- Takes the slack out of a 6.35 mm pitch roller chain between two 14-tooth sprockets, 151 mm apart.
- Datum: an M5 thread in a flat chassis wall, 12.9 mm above the line of the axles and 4.7 mm to one side of mid-span.
- The chain runs 8 mm in front of the wall. It is 7.2 mm wide over its pins, and its plates are 5.8 mm high.
- The upper run is to be pressed down. Slack is 2.8 mm when new and grows with wear.
- Chassis roof: 14.1 mm above the thread.
- Chain pull up to 420 N, in both directions, at 7 rpm.
- Set by hand through the open front; grease and some dust.
- Yearly need: 300.

A sprung idler would need an arm, a pivot and a bearing. At 7 rpm the chain can simply slide over a fixed disc, so I make the tensioner an eccentric on one screw.

It is 20 mm across, with its 5.5 mm hole 4 mm off centre. Turning it moves the disc through 8 mm and takes up 1.5 to 4.5 mm of slack, which covers the new chain and 1.7 mm of wear. The reach is 10 + 4 = 14 mm, just inside the 14.1 mm to the roof. With the 0.25 mm of play on its screw the disc can still touch the roof at the very top of its turn, but even a new chain needs it no higher than half way.

With 420 N in the chain, bent by 11° on each side, the disc is pushed with 2 × 420 × sin 11° = 160 N. On the 4 mm throw that is 0.64 N m, which the clamped faces hold by friction.

At 14 mm long it carries the full width of the chain. Brass wears before the chain does. It is turned from bar, and the hole is drilled in a jig.

The model, in CadQuery:

```python
"""Chain tensioner.

The origin is the disc's centre on the chassis wall, with z out from the wall. The M5 thread is at x = 4.
"""

import cadquery as cq

CLEARANCE = {3: 3.4, 4: 4.5, 5: 5.5, 6: 6.6, 8: 9}
LEAD_IN = 0.5

TENSIONER_D, TENSIONER_L, TENSIONER_THROW = 20, 14, 4

result = (
    cq.Workplane("XY")
    .circle(TENSIONER_D / 2)
    .extrude(TENSIONER_L)
    .faces("<Z or >Z")
    .edges()
    .chamfer(LEAD_IN)
    .faces(">Z")
    .workplane(origin=(TENSIONER_THROW, 0, TENSIONER_L))
    .hole(CLEARANCE[5])
)
```
